- Axle of a prosthetic knee: it turns with the thigh block and runs in the shin's two arms. Positions are from the middle of the knee, along the axle.
- Thigh block: a 15 mm bore from -19.4 to +19.4 mm. An M8 screw crosses the bore at the middle. An M4 set screw, square to both, ends 7 mm from the axis.
- Arms: plain bushes of 15 mm bore, from 19.5 to 28.5 mm on each side, running dry or wet. The arms' outer faces are at 29.2 mm.
- One end carries a glued magnet holder, 8.42 mm in diameter and 4 mm long with a 0.4 mm chamfer, flush with the end.
- Up to 7.9 kN across the axle, swinging through 130 degrees.
- 400 a year, for daily walking in fresh water.

Plain bushes need a hard, smooth journal that doesn't rust, so the shaft is 420 stainless steel, turned, hardened to 52 HRC and ground to 14.99 mm. It is 57.6 mm long and stays 0.4 mm inside each arm's face.

The M8 screw needs an 8.4 mm hole through the middle, which is the weakest section. If the block only spread the load and didn't stiffen the shaft, the moment there would be 3.93 kN × 14.3 mm = 56 N m. On the 76 mm³ that remain, that is about 740 MPa, against a yield of about 1,400.

A flat 7 mm from the axis gives the set screw a seat, so the shaft can't turn or slide in the block. The hole, the flat and the 8.5 mm pocket for the magnet holder are cut while the steel is soft.

The part in CadQuery (millimetres):

```python
"""Knee shaft."""

import math
import cadquery as cq

CLEAR = {2: 2.4, 2.5: 2.9, 3: 3.4, 5: 5.5, 8: 8.4}
LEAD = 0.4  # lead-in of bores and shaft ends
POINT = math.tan(math.radians(31))  # slope of a drill's point
PYRAMID_BOLT = 8
SHAFT_D, SHAFT_HALF, SHAFT_FLAT, SHAFT_FLAT_W = 15, 28.8, 7, 6.35
SHAFT_R = SHAFT_D / 2 - 0.005  # h6
CUP_D = 8.5
CUP_H = 4
CUP_R = CUP_D / 2 - 0.04
CUP_SEAT_L = CUP_H - (CUP_D / 2 - CUP_R + LEAD) * POINT  # the cup lands on the drill's cone


def drilled(d, depth):
    """A blind hole below z = 0 that ends in the drill's point."""
    return (
        cq.Workplane("XZ")
        .polyline([(0, 0), (d / 2, 0), (d / 2, -depth), (0, -depth - d / 2 * POINT)])
        .close()
        .revolve(360, (0, 0, 0), (0, 1, 0))
    )


flat = cq.Workplane("XY", origin=(-SHAFT_D, 0, 0)).box(
    SHAFT_D - SHAFT_FLAT, 2 * SHAFT_D, SHAFT_FLAT_W, centered=(False, True, True)
)
bolt_hole = cq.Workplane("XZ").circle(CLEAR[PYRAMID_BOLT] / 2).extrude(SHAFT_D, both=True)

shaft = (
    cq.Workplane("XY")
    .circle(SHAFT_R)
    .extrude(SHAFT_HALF, both=True)
    .edges("%CIRCLE")
    .chamfer(LEAD)
    .cut(drilled(CUP_D, CUP_SEAT_L).translate((0, 0, SHAFT_HALF)))
    .cut(flat)
    .cut(bolt_hole)  # the M8 screw passes here
)

result = shaft
```
